The front panel of a small truck body is 2 mm sheet and would flap at its top edge. One support a side must back it there and take a screw.

Datum for one side: centre line x = 0, panel's rear face y = 0 (aft positive), top of the supporting arm z = 0.

- The arm is 10 mm steel plate, x 174 to 214, running from y -51 to beyond y 64. The support stands on it and may be welded.
- An M6 screw comes through the panel at x 137, z 10.
- The panel reaches out to x 342 and should be backed to within 15 of that edge.
- A hand may press on the sheet with 100 N anywhere.
- The other side is a mirror image; one article for both is preferred. 240 a year.

I cut an L from 20 mm S235 plate by laser. Its body, x 128 to 214 and 41 deep, sits on the arm with its outer 40 mm and is welded there. A 14 mm deep finger runs out along the panel to x 333, which leaves 9 of the sheet unbacked.

A 100 N push at the finger's tip acts 119 mm from the body: 11,900 N mm / 653 mm³ = 18 MPa, so the finger is strong enough without a second weld.

The M6 thread goes 16 deep into the front edge at x 137. It lies at half the plate's thickness, 10 above the arm. Turned over, the same piece therefore fits the other side with its screw at the same height.

The part in CadQuery (millimetres):

```python
"""Panel rail. Welded on the supporting arm, it backs the front panel's top.
Here the panel's rear face lies at y = 221, and z = 0 is at half the plate's thickness, 10 above the arm's top."""

import cadquery as cq

PITCH = {3: 0.5, 4: 0.7, 5: 0.8, 6: 1, 8: 1.25, 10: 1.5, 12: 1.75, 16: 2}
TAP_DRILL = {3: 2.5, 4: 3.3, 5: 4.2, 6: 5, 8: 6.8, 10: 8.5, 12: 10.2, 16: 14}
CROSS_Y = (221, 510)
STAY_X = (174, 214)
SEAM = 1.6
SPLIT_X = 345
PANEL_RAIL_T, PANEL_RAIL_X, PANEL_RAIL_Y = 20, 137, 262


def tapped(spot, d, depth):
    """Blind thread running along +y from spot, drilled three pitches deeper, that ends in the drill's point."""
    drill = TAP_DRILL[d]
    drilled = depth + 3 * PITCH[d]
    return (
        cq.Workplane("XY", origin=spot)
        .polyline([
            (0, 0),
            (d / 2, 0),
            (d / 2, depth),
            (drill / 2, depth),
            (drill / 2, drilled),
            (0, drilled + 0.3 * drill),
        ])
        .close()
        .revolve(360, (0, 0), (0, 1))
    )


CENTRE_X = SPLIT_X - SEAM

face, inside, rear = CROSS_Y[0], PANEL_RAIL_X - 9, PANEL_RAIL_Y
rail = (
    cq.Workplane("XY")
    .polyline([
        (inside, face),
        (CENTRE_X - 10, face),
        (CENTRE_X - 10, face + 14),
        (STAY_X[1], face + 14),
        (STAY_X[1], rear),
        (inside, rear),
    ])
    .close()
    .extrude(PANEL_RAIL_T / 2, both=True)
    .edges("|Z and >Y")
    .fillet(6)
    .edges("|Z")
    .edges(cq.selectors.NearestToPointSelector((STAY_X[1], face + 14, 0)))
    .fillet(10)
    .edges("|Z")
    .edges(cq.selectors.NearestToPointSelector((CENTRE_X - 10, face + 14, 0)))
    .fillet(4)
    .cut(tapped((PANEL_RAIL_X, face, 0), 6, 16))
)

result = rail
```
